- Closes the rear end of a small metal drum that holds the roll motor of a drone's camera mount.
- Drum: 20.2 mm outside, 18.0 mm bore at its open end, silver paint.
- Inside, thin motor and camera leads turn a corner behind the motor, at least 6 mm from the opening; they must not be chafed.
- No load beyond a finger's push and wind. Every gram here hangs on the pan motor.
- In plain view, so it should look like part of the drum.
- Fitted from behind, once the roll motor is in the drum; 50,000 a year.

Nothing pushes on this part, so weight and looks decide. A thin ABS moulding weighs less than a cast lid and takes the same silver paint as the drum.

The disc matches the drum's 20.2 mm and stands 1.3 mm proud, with a top wall of 1.1 mm. A hollow spigot, 17.9 mm across and 1.2 mm deep, enters the bore with 0.05 mm a side for adhesive, so the cap needs no screws. It stays well short of the leads, and its end is bevelled.

The rim has a 0.5 mm bevel outside and a 0.35 mm one against the drum. The second makes the joint a deliberate fine groove, in which a small mismatch of the two diameters does not show.

The model, in CadQuery:

```python
"""Roll cap."""

import cadquery as cq

SERVO_FLANGE_D = 17.6
GLUE = 0.05
DRUM_D = 20.2
SERVO_SEAT = SERVO_FLANGE_D + 0.1
CAP_EDGE = 0.35
d = DRUM_D
high = 1.3
spigot = SERVO_SEAT + 0.3
deep = 1.2

r = spigot / 2 - GLUE
cap = (
    cq.Workplane("XZ")
    .polyline([
        (0, high),
        (d / 2 - 0.5, high),
        (d / 2, high - 0.5),
        (d / 2, CAP_EDGE),
        (d / 2 - CAP_EDGE, 0),
        (r, 0),
        (r, -deep + 0.2),
        (r - 0.2, -deep),
        (r - 1, -deep),
        (r - 1.05, high - 1.1),
        (0, high - 1.1),
    ])
    .close()
    .revolve(360, (0, 0, 0), (0, 1, 0))
)

result = cap
```
